The back of our machine has an opening through which the drives can be seen, and it faces an aisle. Close it so that people can look in but not reach in.

The opening in the sheet steel back is 1,180 mm wide and 305 high. Measured from the middle of its lower edge, M4 threads are at x ±190 and ±570, 12 mm below the lower edge and 12 mm above the upper one. The screws wear steel sleeves, 7 mm outside and 5 mm long under their 14 mm flanges. The part goes on from outside, where nothing is in its way.

Somebody may lean a hand on it with 100 N. The temperature may differ by 30 °C from that at fitting. We build 120 machines a year.

Seeing in without reaching in calls for a clear sheet, and acrylic can be laser-cut to size with finished edges.

It is 1,204 × 353 mm: 12 mm of overlap at the ends, and 24 above and below, where the screws pass at mid-lap. Corners are rounded to 10 mm.

At 5 mm thick it bears the hand easily. If only a 300 mm wide strip carried the 100 N across the 305 mm opening, the stress would be about 6 MPa.

Growth sets the holes. Acrylic expands about 0.00006 per °C more than the steel behind it. Over 570 mm and 30 °C that is 1.0 mm at the outer screws. Holes of 9 mm round the 7 mm sleeves would give exactly that each way, and leave nothing for errors in the places of holes and threads. So the holes are 10 mm: that leaves about 0.5 mm each way, and the 14 mm flanges still cover them.

The sleeves should take the screws' force, so that the pane is held but not squeezed. At 5 mm long they don't ensure it: even extruded acrylic, which is closer in thickness than cast, may be 5.25 mm thick, and the flanges would then clamp it. So the pane is cut from extruded sheet, and the sleeves' designer is asked for 5.5 mm under the flange, which leaves the thickest sheet 0.25 mm free. The screws then go in 0.5 mm less, which their threads can spare.

The part in build123d (millimetres):

```python
"""Back pane. The origin is on the steel back's outer face, 113 mm below the middle of the opening's lower edge; y points outward, z up."""

from build123d import *

BACK = (0, 1, 0)
SIDES = (-1, 1)
CUT = Mode.SUBTRACT
BED_Z = 750
GRANITE_H = 100
PAD_H = 8
DECK_Z = BED_Z - GRANITE_H - PAD_H
WINDOW_H = 310
BACK_WINDOW_W, BACK_WINDOW_Z = 1180, (755, BED_Z + WINDOW_H)  # a clear pane guards the axes from behind
PANE_T, PANE_LAP, PANE_SCREW_X = 5, 24, (-570, -190, 190, 570)
PANE_HOLE = 10  # round 7 mm sleeves: room for growth, and for errors of place


def facing(at, way):
    return Location(Plane(at, z_dir=way))


def pad(plane, w, h, r, amount, at=((0, 0),), mode=Mode.ADD):
    """Rounded rectangles on a plane, extruded."""
    with BuildSketch(plane) as outline:
        with Locations(*at):
            RectangleRounded(w, h, r)
    extrude(outline.sketch, amount, dir=plane.z_dir, mode=mode)


def holes(d, places, way, depth):
    with Locations(*[facing(p, way) for p in places]):
        Cylinder(d / 2, depth, align=(Align.CENTER, Align.CENTER, Align.MIN), mode=CUT)


PANE_SCREWS = [(x, 0, z - DECK_Z + s * PANE_LAP / 2) for x in PANE_SCREW_X for s, z in zip(SIDES, BACK_WINDOW_Z)]

with BuildPart() as pane:
    pad(Plane.XZ, BACK_WINDOW_W + PANE_LAP, BACK_WINDOW_Z[1] - BACK_WINDOW_Z[0] + 2 * PANE_LAP, 10, -PANE_T, [(0, sum(BACK_WINDOW_Z) / 2 - DECK_Z)])
    holes(PANE_HOLE, PANE_SCREWS, BACK, PANE_T)

result = pane.part
```
